A flat belt drives one crank of a laboratory shaker, and this is the pulley on that crank. The datum is the underside of the crank's counterweight, with distances downwards.

- Ratio 8 to 1 from a 14 mm motor pulley. The belt is 6 mm wide and 1 mm thick, with its middle 7 mm down, and must stay on.
- Shaft: 9.98 mm, on the crank's axis.
- Counterweight: 8 mm thick, with two 4 mm holes 44 mm from the axis along it and 22 mm to either side. It takes the torque.
- Two more counterweights sweep across the belt at the datum's height.
- Below, a bearing and a plate lie 15 mm down. Three screw heads reach up to 12.6 mm, between 16 and 22 mm from the axis.
- Torque 0.4 N m with the platform held; up to 200 rpm; 20,000 hours at 5 to 40 °C.
- 3,000 a year.

With a 1 mm belt the ratio counts at mid-thickness: 8 × (14 + 1) − 1 = 119 mm across. A wheel that size with bosses and a crowned rim would waste much metal if turned, so I mould it in glass-filled PBT. Three gates on the hub's end fill it evenly and keep it round.

The rim is 9 mm wide, crowned to a 35 mm radius, which drops each edge by 0.3 mm and draws the belt to the middle. The mould parts on the crown, so both halves pull off freely. 

Hub and two bosses end on the datum, and these three supports set the wheel square. Tapping screws enter the bosses from above, 49 mm from the axis, so 0.4 N m puts only about 4 N on each.

The 13.5 mm hub ends 1.5 mm above the bearing, and the 2.5 mm web clears the screw heads by over 4 mm.

The model, in CadQuery:

```python
"""Large pulley. Its hub and two bosses end on z = 0, against the counterweight."""

import math
import cadquery as cq

BOSS_DRAFT = 1
ROOT_R = 0.8
TOP_BORE = 10
PULLEY_D, PULLEY_W, PULLEY_T, CROWN_R, HUB_D, HUB_L, BELT_DROP = 119, 9, 2.5, 35, 16, 13.5, 7
WEIGHT_SCREWS = [(-44, y) for y in (-22, 22)]
HUB_BORE = TOP_BORE + 0.1


def boss(d, height):
    """A drafted boss that ends on z = 0 and is d across at its end."""
    return cq.Solid.makeCone(
        d / 2 + height * math.tan(math.radians(BOSS_DRAFT)), d / 2, height, pnt=cq.Vector(0, 0, -height)
    )


def pulley_pins():
    """The large pulley's bore and pilot holes."""
    bore = cq.Solid.makeCone(HUB_BORE / 2, HUB_BORE / 2 + 0.12, HUB_L, pnt=cq.Vector(0, 0, -HUB_L))
    depth = BELT_DROP + PULLEY_T / 2
    pilot = cq.Solid.makeCone(1.35, 1.45, depth, pnt=cq.Vector(0, 0, -depth))
    pilots = cq.Workplane("XY").pushPoints(WEIGHT_SCREWS).eachpoint(lambda loc: pilot.moved(loc))
    return pilots.add(bore)


rim, web, edge = PULLEY_D / 2, PULLEY_T / 2, PULLEY_W / 2
sag = CROWN_R - math.sqrt(CROWN_R ** 2 - edge ** 2)
pulley = (
    cq.Workplane("XZ", origin=(0, 0, -BELT_DROP))
    .moveTo(rim - sag, -edge)
    .threePointArc((rim, 0), (rim - sag, edge))
    .lineTo(rim - PULLEY_T + 0.1, edge)
    .lineTo(rim - PULLEY_T, web)
    .lineTo(HUB_D / 2, web)
    .lineTo(HUB_D / 2 - 0.2, BELT_DROP)
    .lineTo(0, BELT_DROP)
    .lineTo(0, BELT_DROP - HUB_L)
    .lineTo(HUB_D / 2 - 0.2, BELT_DROP - HUB_L)
    .lineTo(HUB_D / 2, -web)
    .lineTo(rim - PULLEY_T, -web)
    .lineTo(rim - PULLEY_T + 0.1, -edge)
    .close()
    .revolve(360, (0, 0, 0), (0, 1, 0))
)

weight_boss = boss(7.5, BELT_DROP - web)
bosses = cq.Workplane("XY").pushPoints(WEIGHT_SCREWS).eachpoint(lambda loc: weight_boss.moved(loc))

result = (
    pulley.union(bosses)
    # the roots of the rim, hub and bosses, on both sides of the web
    .edges()
    .filter(lambda e: abs(abs(e.Center().z + BELT_DROP) - web) < 0.01)
    .fillet(ROOT_R)
    .cut(pulley_pins())
)
```
